- A support from a drone's deck to its left flank, where the upper and lower body covers meet.
- Datum: the deck's top face and the aircraft's centreline. The deck has two screw holes, 246 and 264 mm out, for 2.9 mm tapping screws from below.
- Covers: 1.2 mm plastic with a doubly curved surface, about 358 mm out at the seam. The seam slopes by 15 degrees and crosses the rib's line about 39 mm above the deck.
- Each cover needs two 2.9 mm tapping screws, driven from outside.
- A frame tab stands 2.3 mm above the deck about 282 mm out; its near end is 6 mm forward of the rib's line.
- Load: 60 N up or down at the skin in a hard landing.
- Outdoors, -25 to +35 °C.
- 60 a year.

The outer end must match a curved skin and the inner end a flat deck. Powder-printed PA12 makes both in one piece, with no tool.

A pad of 84 x 70 mm, 2.5 mm thick, follows the inside of the skin across the seam. Four bosses behind it take the screws, 56 mm apart along the aircraft and 50 mm in height, so that two fall in each cover. They end 11 mm in from the covers' outer face and have 2.3 mm pilot holes for the tapping screws.

A 4 mm web joins the pad to a foot 12 mm high, which takes the two deck screws. An arch of 5 mm radius leaves room beside the frame tab, and there the web is weakest, with about 19 mm of height left. The load bends it with 60 N x 78 mm = 4.7 N m, or 19 MPa, under half of what the nylon bears.

The part in build123d (millimetres):

```python
"""Front rib port. The origin is on the ground under the aircraft's middle, with the nose toward -x and port toward -y: the deck's top is at z = 427.5 and the rib's line at x = -152."""

import functools
import math
from itertools import accumulate
from build123d import *

ARM_Z = 406
RING_T = 1.5
RING_GAP = 40
TAB_NOSE = 2.5
FLOOR_Z = ARM_Z - RING_GAP / 2
DECK_Z = FLOOR_Z + RING_GAP + RING_T
WALL = 1.2
BOND = 0.12
POD = Plane((0, 0, 426)).rotated((0, 15, 0))  # the pod flies level when the rotors lean into the cruise
TAIL = Plane((360, 0, ARM_Z), x_dir=(0, 1, 0), z_dir=(1, 0, 0)).rotated((0, 6, 0))
POD_ROWS = [  # along the pod, half width, and the heights of shoulder, spine, chine and belly
    (-388, 85, 20, 20, -58, -58),
    (-378, 142, 37, 37, -89, -89),
    (-358, 202, 57, 57, -119, -119),
    (-325, 259, 80, 80, -142, -142),
    (-275, 306, 106, 110, -154, -156),
    (-205, 344, 131, 143, -160, -180),
    (-115, 370, 146, 164, -163, -198),
    (-15, 381, 153, 173, -155, -191),
    (85, 383, 150, 168, -143, -172),
    (175, 373, 141, 156, -131, -142),
    (250, 345, 130, 142, -116, -116),
    (305, 295, 120, 126, -96, -96),
    (345, 220, 110, 113, -76, -76),
    (375, 120, 100, 100, -57, -57),
]
POD_UPPER = [(0, 1), (0.18, 1), (0.33, 1), (0.4, 0.95), (0.46, 0.55), (0.52, 0.15), (0.6, 0), (0.72, 0), (0.84, 0), (0.93, 0), (0.985, 0), (1, 0)]  # share of the half width, share of the spine
POD_LOWER = [(0.95, 0), (0.895, 0), (0.85, 0.35), (0.79, 0.85), (0.7, 1.1), (0.58, 1.1), (0.42, 1.05), (0.22, 1), (0, 1)]  # share of the half width, share of the belly
POD_HALF = 385
POD_WAIST = (0.994, 0.15)
RIBS = {"front": (-152, -152, (436, 506)), "rear": (178, 212, (338, 420))}  # x of web and pad, the pad's heights
RIB_SCREWS, RIB_ARCH = (246, 264), 280
PAD_L = 84
PAD_SCREWS = 56
PAD_EDGE = 10
BOSS_L = 11
INSIDE = -WALL - BOND
LOW = (Align.CENTER, Align.CENTER, Align.MIN)
SIDES = (1, -1)  # starboard, port
CORNERS = [(1, 1), (-1, 1), (-1, -1), (1, -1)]


def grid(centre, pitch):
    return [(centre[0] + a * pitch[0] / 2, centre[1] + b * pitch[1] / 2) for a, b in CORNERS]


def pod_section(x, half, shoulder, spine, chine, belly):
    above, below = 2.15 + 0.7 * (x / POD_HALF) ** 2, 2.8
    side = [(f * half, (1 - k) * shoulder * (1 - f**above) ** (1 / above) + k * spine * (1 - 0.1 * f * f)) for f, k in POD_UPPER]
    side.append((POD_WAIST[0] * half, POD_WAIST[1] * chine))  # keeps the widest line on the seam
    side += [(f * half, chine * (1 - f**below) ** (1 / below) + k * (belly - chine)) for f, k in POD_LOWER]
    return side[::-1]


def pod_loft(sections):
    widest = pod_section(*POD_ROWS[7])
    run = [0, *accumulate(math.dist(a, b) for a, b in zip(widest, widest[1:]))]
    halves = [Edge.make_spline([Vector(x, *spot) for spot in spots], [Vector(0, s, 0) for s in SIDES], parameters=run, scale=False) for x, spots in sections]
    with BuildPart() as body:
        loft([Face(Wire([half, half.mirror(Plane.XZ)])) for half in halves])
    return body.part


@functools.cache
def pod_normals():
    sections = [(row[0], pod_section(*row)) for row in POD_ROWS]
    flank = pod_loft(sections).faces().sort_by(Axis.Y)[-1]
    return [(x, [(y, z, flank.normal_at((x, y, z))) for y, z in spots]) for x, spots in sections]


@functools.cache
def pod(grow=0.0):
    """The outer body from which every cover is cut, grown or shrunk by a wall."""
    sections = []
    for x, spots in pod_normals():
        shift = grow * sum(n.X for *_, n in spots) / len(spots)
        rest = lambda n: (grow - shift * n.X) / (1 - n.X**2)
        sections.append((x + shift, [(y and y + n.Y * rest(n), z + n.Z * rest(n)) for y, z, n in spots]))
    with BuildPart() as body:
        add(pod_loft(sections).moved(POD.location))
        split(bisect_by=TAIL.offset(grow), keep=Keep.BOTTOM)
    return body.part


def seen_from(frame, thing):
    """A shape or plane of the aircraft, in the coordinates of a cover."""
    back = frame.location.inverse()
    return Plane(back * thing.location) if isinstance(thing, Plane) else thing.moved(back)


@functools.cache
def on_skin(start, heading):
    """The tangent plane where a line from inside leaves the pod."""
    hits = pod().find_intersection_points(Axis(start, heading))
    at, normal = max(hits, key=lambda hit: hit[0].dot(Vector(heading)))
    return Plane(at, z_dir=normal)


def shell_seats(which, side=1):
    """The four screws of a rib's pad: upper rear, upper front, lower front, lower rear."""
    _, pad_x, (low, high) = RIBS[which]
    return [on_skin((x, 0, z), (0, side, 0)) for x, z in grid((pad_x, (low + high) / 2), (PAD_SCREWS, high - low - 2 * PAD_EDGE))]


def lining(blank, thickness, frame=Plane.XY):
    """What of a blank lies against the inside of the skin."""
    with BuildPart() as pad:
        add(blank)
        add(seen_from(frame, pod(INSIDE)), mode=Mode.INTERSECT)
        if thickness:
            add(seen_from(frame, pod(INSIDE - thickness)), mode=Mode.SUBTRACT)
    return pad.part


@functools.cache
def rib(which):
    """It stands on the deck, and the covers are screwed to its pad on both sides of their seams."""
    x, pad_x, (low, high) = RIBS[which]
    with BuildPart() as pad:
        with BuildSketch(Plane.XZ.offset(-300)):
            with Locations((pad_x, (low + high) / 2)):
                RectangleRounded(PAD_L, high - low, 8)
        extrude(amount=-100)
    with BuildPart() as web:
        with BuildSketch(Plane.YZ.offset(x)):
            Polygon((RIB_SCREWS[0], DECK_Z), (310, DECK_Z), (335, low + 8), (400, low + 8), (400, high - 8), (345, high - 8), (310, DECK_Z + 28), (RIB_SCREWS[0], DECK_Z + 20), align=None)
            with Locations((RIB_ARCH, DECK_Z)):  # beside the frame tab
                Circle(2 * TAB_NOSE, mode=Mode.SUBTRACT)
        extrude(amount=2, both=True)
    with BuildPart() as part:
        with BuildSketch(Plane.XY.offset(DECK_Z)):
            with Locations((x, sum(RIB_SCREWS) / 2)):
                SlotCenterToCenter(RIB_SCREWS[1] - RIB_SCREWS[0], 11, rotation=90)
        extrude(amount=12)
        add(web.part & pod(INSIDE - 1.25))
        add(lining(pad.part, 2.5))
        with Locations(*[seat.offset(-BOSS_L) for seat in shell_seats(which)]):
            Cylinder(3.5, BOSS_L - 2.5, align=LOW)
            Cylinder(2.3 / 2, BOSS_L, align=LOW, mode=Mode.SUBTRACT)
        with Locations(*[(x, y, DECK_Z) for y in RIB_SCREWS]):
            Cylinder(2.3 / 2, 10, align=LOW, mode=Mode.SUBTRACT)
    return part.part


shape = rib("front")

with BuildPart() as part:
    add(shape)
    mirror(about=Plane.XZ, mode=Mode.REPLACE)

result = part.part
```
